Design the piece that joins a roll motor to the two arms of a drone's camera yoke. Datum: the motor's front face, on its axis; z forward, x sideways, y up, mm.
- Motor: a 5 mm pilot standing 1 mm proud, and three M2 threads at radius 7.5, at 90°, 210° and 330°.
- Arms: seat at x = ±14, each held by two M2 screws from outside at y ±4.8, z 2.5. Each hooks over the hub's front at z 5.05. Their roots are 2.5 thick.
- Two 2 mm spring pins, radius 13.5, at -35° and -145°, stick out 3.5 behind as roll stops.
- Leads up to 1.5 thick come from behind at (±13, 0) and turn outward into the arms. They are laid in with their plugs on.
- A cup 33 across ends 0.4 behind and should stay covered.
- Yoke and cameras, 105 g, taken as 34 ahead; landings of 3 g.
- Quantity: 1,500 a year.

In 5 mm of thickness the sideways M2 threads decide the material. Moulded-in inserts are 3 mm across and would leave 1 mm of plastic above and below. Aluminium 6061-T6 takes the threads directly, so I mill the hub and drill its edges.

It is a 33 mm disc with two flats 28 mm apart. The arm roots fill the flats out to the full circle, so the cup behind stays covered. The motor screws are countersunk, which keeps the front clear for the head.

The four edge holes are only 5 mm deep, which leaves about 1.3 mm to the nearest motor screw. A 3 g landing gives 3.1 N x 34 mm = 105 N·mm. Shared by two pairs of screws 9.6 mm apart, that is under 6 N each.

Each flat has a notch 5 mm wide and 4 mm deep, open at the back. Leads are laid into it sideways, so their plugs never have to pass a hole in the hub.

The part in FreeCAD (millimetres):

```python
"""Yoke hub."""

import math

import FreeCAD as App
import Part
from FreeCAD import Vector

SIDES = (-1, 1)
LEAD_IN = 0.3
M2_CLEAR = 2.4

SERVO_PCD = 15
SERVO_PILOT = 5
ROTOR_SCREWS = (90, 210, 330)
HUB_T = 5
HUB_FLAT = 14
ROLL_D = 33
ROOT_SCREW = 4.8
WAY_R = 13
NOTCH_W, NOTCH_DEPTH = 5, 4  # open notches in hub and arms, in which the leads are laid
PIN_D = 2
ROLL_PIN_R = 13.5
ROLL_PINS = (-35, -145)


def polar(radius, degrees):
    return radius * math.cos(math.radians(degrees)), radius * math.sin(math.radians(degrees))


def servo_holes(angles):
    return [polar(SERVO_PCD / 2, a) for a in angles]


HUB_TAP = 5
HUB_BORE = SERVO_PILOT + 0.02
HUB_SINK = 4.6


def make_notch():
    """The notch in the flat on +x, round at its inner end."""
    r = NOTCH_W / 2
    outside = HUB_FLAT + 1
    start, end = Vector(WAY_R, r, 0), Vector(WAY_R, -r, 0)
    arc = Part.Arc(start, Vector(WAY_R - r, 0, 0), end).toShape()
    sides = Part.makePolygon([end, Vector(outside, -r, 0), Vector(outside, r, 0), start])
    return Part.Face(Part.Wire([arc] + sides.Edges)).extrude(Vector(0, 0, NOTCH_DEPTH))


def make_yoke_hub():
    """Its back, on the roll rotor, lies on z = 0. A notch in each flat lets the leads out of the roll housing into an arm."""
    hub = Part.makeCylinder(ROLL_D / 2, HUB_T)
    hub = hub.common(Part.makeBox(2 * HUB_FLAT, 2 * ROLL_D, HUB_T, Vector(-HUB_FLAT, -ROLL_D, 0)))

    cuts = [Part.makeCylinder(HUB_BORE / 2, HUB_T)]
    for x, y in [polar(ROLL_PIN_R, angle) for angle in ROLL_PINS]:
        cuts.append(Part.makeCylinder(PIN_D / 2, HUB_T, Vector(x, y, 0)))
    for x, y in servo_holes(ROTOR_SCREWS):
        cuts.append(Part.makeCylinder(M2_CLEAR / 2, HUB_T, Vector(x, y, 0)))
        # 90 degree countersink: as deep as its radius
        cuts.append(Part.makeCone(0, HUB_SINK / 2, HUB_SINK / 2, Vector(x, y, HUB_T - HUB_SINK / 2)))
    cuts.append(Part.makeCone(HUB_BORE / 2 + LEAD_IN, HUB_BORE / 2, LEAD_IN))

    notch = make_notch()
    cuts += [notch, notch.rotated(Vector(0, 0, 0), Vector(0, 0, 1), 180)]

    for side in SIDES:
        for y in (-ROOT_SCREW, ROOT_SCREW):
            cuts.append(Part.makeCylinder(1, HUB_TAP, Vector(side * HUB_FLAT, y, HUB_T / 2), Vector(-side, 0, 0)))

    for tool in cuts:
        hub = hub.cut(tool)
    return hub.removeSplitter()


result = make_yoke_hub()
Part.show(result)
```
